- Flat deck under a tethered drone for 6.8 kg of payload, with a camera turret below and an electronics box on top. Datum: its centre; x across, y to the rear; mm.
- Four blocks, 32 across and 34 long, lie on top of it at x ±123.6, y ±190.5 and carry it, each by two M4 screws at (9, 12.5) and (-9, -12.5) from its middle.
- Two stiffening rails lie under it, their flanges from x 58.5 to 75 on each side, with M3 holes at x ±69, y ±27, ±81, ±135 and ±189. Nothing may stand up above them.
- M3 holes. Turret: x ±50, y -174 and -102. Box: (±49, ±35). Inside the box: (±31, 1), (±31, 59), (-28, -50), (-4, -50), (24, -59), (24, -15).
- Turret lead: 10 mm grommet at (-28, -14).
- Tether: up to 570 N, 30 degrees off vertical, comes from the rails' middle and must reach the blocks.
- Leg clamps begin at x ±162.
- 40 a year, outdoors.

This is a flat plate with 45 holes, so a laser cuts it in one go and places every hole from the same zero.

The rails do the long bending work, with the deck as their upper flange. Across them the sheet bends by itself. It hangs under the blocks on their screws, so its lever is the 40 mm from a rail's flange to the nearest screw. I take 2 mm for that, to be proved with the full tether pull. Their fixings must stay flush on top. I use studs pressed into sixteen 3 mm holes, and 6061-T6 is soft enough to flow round them.

At 280 × 440 mm it reaches under all four blocks and stays 22 mm inside the leg clamps. The full width is needed only at the ends, where the blocks sit. In between, each side is cut in by one long arc to a waist of 158 mm. That saves about 150 g and still covers the rail flanges by 4 mm. The outer corners are rounded by 20 mm, which leaves almost 5 mm of metal round the nearest screw hole.

The payload has four holes of its own, 5.5 mm wide at (±85, ±120), for M5 screws with lock nuts. The other 41 are all taken by the drone's own parts, and with those alone 6.8 kg could slide off in flight. The four stay 7 mm clear of the rail flanges and 16 mm inside the edge.

The part in CadQuery (millimetres):

```python
"""Tray."""

import math
import cadquery as cq


def sin(degrees):
    return math.sin(math.radians(degrees))


def cos(degrees):
    return math.cos(math.radians(degrees))


def tan(degrees):
    return math.tan(math.radians(degrees))


def polar(radius, degrees):
    return radius * cos(degrees), radius * sin(degrees)


def corners(x, y):
    return [(x, y), (-x, y), (-x, -y), (x, -y)]


CLEAR = {2: 2.4, 2.5: 2.9, 3: 3.4, 4: 4.5, 5: 5.5, 6: 6.6, 8: 9}
SADDLE_PAD = 22
LEG_R, LEG_L, SPLAY = 220, 503, 22
LEG_GAP = 1  # between each end of a landing leg and the floor of its seat
LEG_X, LEG_Y = polar(LEG_R, 60)
SOCKET_FLOOR = 4
TEE_FLOOR = 11
SKID_CAP_D = 30
LEG_START = SADDLE_PAD + SOCKET_FLOOR + LEG_GAP
LEG_SPAN = LEG_START + LEG_L + LEG_GAP + TEE_FLOOR
SKID_Z = SKID_CAP_D / 2
ARM_Z = SKID_Z + LEG_SPAN * cos(SPLAY)
CROSS_Z = 271
CROSS_X = LEG_X + (ARM_Z - CROSS_Z) * tan(SPLAY)
GRIP_REACH = 47
LINK_L = 23
BLOCK_W = 32
BLOCK_SCREW_X = 9
BLOCK_SCREW_Y = 12.5
BLOCK_X = CROSS_X - GRIP_REACH - LINK_L - BLOCK_W / 2
TRAY_T = 2
TRAY_W = 280
TRAY_L = 440
TRAY_WAIST = 158
TRAY_EAR = 174
TRAY_CORNER = 20
RAIL_STUD_X = 69
RAIL_STUDS = [54 * (k - 3.5) for k in range(8)]
GROMMET_HOLE = 10
BOX_SCREWS = corners(49, 35)
PORT_X = -16
PORT_Y = -50
BRICK_AT = (24, -37)
REGULATOR_Y = 30
REGULATOR_SCREWS = corners(31, 29)
TURRET_LEAD = (-28, -14)
TURRET_Y = -138
TURRET_BOBBINS = corners(50, 36)
PAYLOAD_SCREWS = corners(85, 120)  # M5 with lock nuts, outside the rails
BLOCK_SCREWS = [(BLOCK_SCREW_X, BLOCK_SCREW_Y), (-BLOCK_SCREW_X, -BLOCK_SCREW_Y)]
BLOCKS = corners(BLOCK_X, LEG_Y)
TRAY_SCREWS = [(bx + x, by + y) for bx, by in BLOCKS for x, y in BLOCK_SCREWS]
PORT_SCREWS = [(PORT_X + x, PORT_Y) for x in (-12, 12)]
BRICK_SCREWS = [(BRICK_AT[0], BRICK_AT[1] + y) for y in (-22, 22)]
TRAY_STUDS = [(x, y) for x in (RAIL_STUD_X, -RAIL_STUD_X) for y in RAIL_STUDS]

x, y = TRAY_W / 2, TRAY_L / 2
tray = (
    cq.Workplane("XY")
    .moveTo(x, TRAY_EAR)
    .lineTo(x, y)
    .lineTo(-x, y)
    .lineTo(-x, TRAY_EAR)
    .threePointArc((-TRAY_WAIST / 2, 0), (-x, -TRAY_EAR))
    .lineTo(-x, -y)
    .lineTo(x, -y)
    .lineTo(x, -TRAY_EAR)
    .threePointArc((TRAY_WAIST / 2, 0), (x, TRAY_EAR))
    .close()
    .extrude(TRAY_T)
    .edges("|Z")
    .filter(lambda e: abs(e.Center().y) > TRAY_EAR + 1)
    .fillet(TRAY_CORNER)
)

for spots, d in (
    (TRAY_SCREWS, CLEAR[4]),
    (PAYLOAD_SCREWS, CLEAR[5]),
    (BOX_SCREWS + PORT_SCREWS + BRICK_SCREWS, CLEAR[3]),
    (TRAY_STUDS, 3),
    ([TURRET_LEAD], GROMMET_HOLE),
    ([(x, y + TURRET_Y) for x, y in TURRET_BOBBINS], CLEAR[3]),
    ([(x, y + REGULATOR_Y) for x, y in REGULATOR_SCREWS], CLEAR[3]),
):
    tray = tray.faces(">Z").workplane(origin=(0, 0, TRAY_T)).pushPoints(spots).hole(d)

result = tray
```
